A servo's compound gear consists of a steel wheel and the pinion wanted here, which carries the wheel and turns on a fixed pin. Heights are from the wheel's back face, positive forward.

- Pin: 1.5 mm diameter, hardened, greased.
- Wheel: 0.9 mm wide, plain 3.0 mm bore, pushed on from behind. The joint carries 43 mN m at stall. Its squeeze may close a thin pinion's bore by 0.02 mm.
- Driven wheel: 28 teeth, module 0.3, 20°, profile shift −0.5, case-hardened. It spans 1.2 to 2.2 mm, on an axis 5.55 mm away; ratio at least 3:1.
- Thrust faces round the pin at −0.2 and 2.4 mm; 0.1 mm of end play wanted.
- Speed 1,750 rpm; lasting torque a third of stall.
- 10,000 pieces a year.

Nine teeth give 28/9 = 3.1:1, and a shift of +0.5 suits the 5.55 mm centres and thickens the roots. The teeth carry 43 / 1.35 = 32 N at stall on a 1 mm face, so the pinion is 16MnCr5, hobbed and then case-hardened to keep a tough core.

The same teeth, turned down and ground to 3.025 mm over the first 0.9 mm, form the hub. They are 0.025 mm tight in the wheel, and the full teeth in front of them make the shoulder.

The root diameter is 2.25 mm, which leaves a rim of only 0.36 mm round the pin. Because the wheel squeezes that rim, I ream the bore to 1.53 mm. If it closes by 0.02 mm, 0.01 mm of play remains.

A plain boss, 2.2 mm across and 0.1 mm high, stands at each end, so that no teeth rub on the thrust faces. The length of 2.5 mm leaves the 0.1 mm of end play.

The part in build123d (millimetres):

```python
"""Second pinion. Origin: the end of its rear boss, 0.1 mm behind the wheel's back face; z points forward."""

import math
from collections import namedtuple
from build123d import *

Gear = namedtuple("Gear", "module teeth shift thinning")
FINE = 0.3
FAST_THINNING = 0.015
WHEEL_2 = Gear(FINE, 29, -0.6, FAST_THINNING)
PINION_2 = Gear(FINE, 9, 0.5, FAST_THINNING)
FACE_2 = 0.9
FACE_3 = 1
PRESSURE_ANGLE, DEDENDUM, HOB_TIP_R = 20, 1.25, 0.2  # the last two in modules
TIP_RELIEF, LARGEST_TIP = 0.1, 8.9  # off a pinion's diameter, for a land on its tips; the most that the case takes
LEVEL_GAP = 0.3
BOSS_HEIGHT, BOSS_WALL, GEAR_EDGE = 0.1, 0.35, 0.1  # a plain thrust boss at each end of a compound gear
STEEL_HUB_PRESS, HUB_CLOSURE = 0.025, 0.02  # gear 2: its steel wheel squeezes the thin pinion, whose bore is reamed larger to allow for it
PIN_B_D = 1.5
PIN_PLAY = 0.01
AHEAD = LEVEL_GAP - BOSS_HEIGHT  # from a wheel's front to the end of the pinion that drives it


def polar(radius, angle):
    return radius * math.cos(angle), radius * math.sin(angle)


def tip_diameter(gear):
    return min(gear.module * (gear.teeth + 2 + 2 * gear.shift) - (TIP_RELIEF if gear.shift > 0 else 0), LARGEST_TIP)


def involute(gear):
    """The outline of a hobbed spur gear, with a tooth on +x: involute flanks, and the root fillets that the hob's rounded tip leaves."""
    angle, step = math.radians(PRESSURE_ANGLE), 2 * math.pi / gear.teeth
    pitch_r, tip_r, hob_r = gear.module * gear.teeth / 2, tip_diameter(gear) / 2, gear.module * HOB_TIP_R
    base_r, sunk = pitch_r * math.cos(angle), gear.module * (DEDENDUM - gear.shift) - hob_r
    half = (gear.module * (math.pi / 2 + 2 * gear.shift * math.tan(angle)) - gear.thinning) / 2

    def on_fillet(lean):
        rolled = sunk * math.tan(lean)
        out, aside = pitch_r - sunk - hob_r * math.cos(lean), rolled + hob_r * math.sin(lean)
        return math.hypot(out, aside), (half + sunk * math.tan(angle) + hob_r / math.cos(angle) + rolled) / pitch_r - math.atan2(aside, out)

    def on_flank(radius):
        roll = math.acos(base_r / radius)
        return radius, half / pitch_r + math.tan(angle) - angle - math.tan(roll) + roll

    flank = [on_fillet(math.radians(lean)) for lean in (0, 25, 45, 58)] + [on_flank(base_r + (tip_r - base_r) * k / 6) for k in range(1, 7)]
    (root_r, at_root), (_, at_tip) = flank[0], flank[-1]
    with BuildSketch() as outline:
        with BuildLine():
            for here in (k * step for k in range(gear.teeth)):
                Spline([polar(r, here - a) for r, a in flank])
                ThreePointArc([polar(tip_r, here + a) for a in (-at_tip, 0, at_tip)])
                Spline([polar(r, here + a) for r, a in reversed(flank)])
                ThreePointArc([polar(root_r, here + a) for a in (at_root, step / 2, step - at_root)])
        make_face()
    return outline.sketch


Cluster = namedtuple("Cluster", "wheel face pinion driven_face pin press play")
GEAR_2 = Cluster(WHEEL_2, FACE_2, PINION_2, FACE_3, PIN_B_D, STEEL_HUB_PRESS, PIN_PLAY + HUB_CLOSURE)


def hub_bore(cluster):
    """The wheel's bore; in a splined wheel, over the grooves."""
    return cluster.pinion.module * (cluster.pinion.teeth + 1)


def pinion_profile(cluster, over=0):
    """Radius and height along a compound gear's pinion: boss, hub, teeth (so much over their tips), boss."""
    boss_r, hub_r, tip_r = cluster.pin / 2 + BOSS_WALL, (hub_bore(cluster) + cluster.press) / 2, tip_diameter(cluster.pinion) / 2 + over
    shoulder = BOSS_HEIGHT + cluster.face
    length = shoulder + LEVEL_GAP + cluster.driven_face + AHEAD
    return [(boss_r, 0), (boss_r, BOSS_HEIGHT), (hub_r - GEAR_EDGE, BOSS_HEIGHT), (hub_r, BOSS_HEIGHT + GEAR_EDGE), (hub_r, shoulder),
            (tip_r, shoulder), (tip_r, length - BOSS_HEIGHT), (boss_r, length - BOSS_HEIGHT), (boss_r, length)]


cluster = GEAR_2

profile, bore_r = pinion_profile(cluster, cluster.pinion.module), (cluster.pin + cluster.play) / 2
length = profile[-1][1]
with BuildPart() as gear:
    with BuildSketch(Plane.XZ):
        Polygon((bore_r, 0), *profile, (bore_r, length), align=None)
    revolve(axis=Axis.Z)
    extrude(involute(cluster.pinion), length, mode=Mode.INTERSECT)

result = gear.part
```
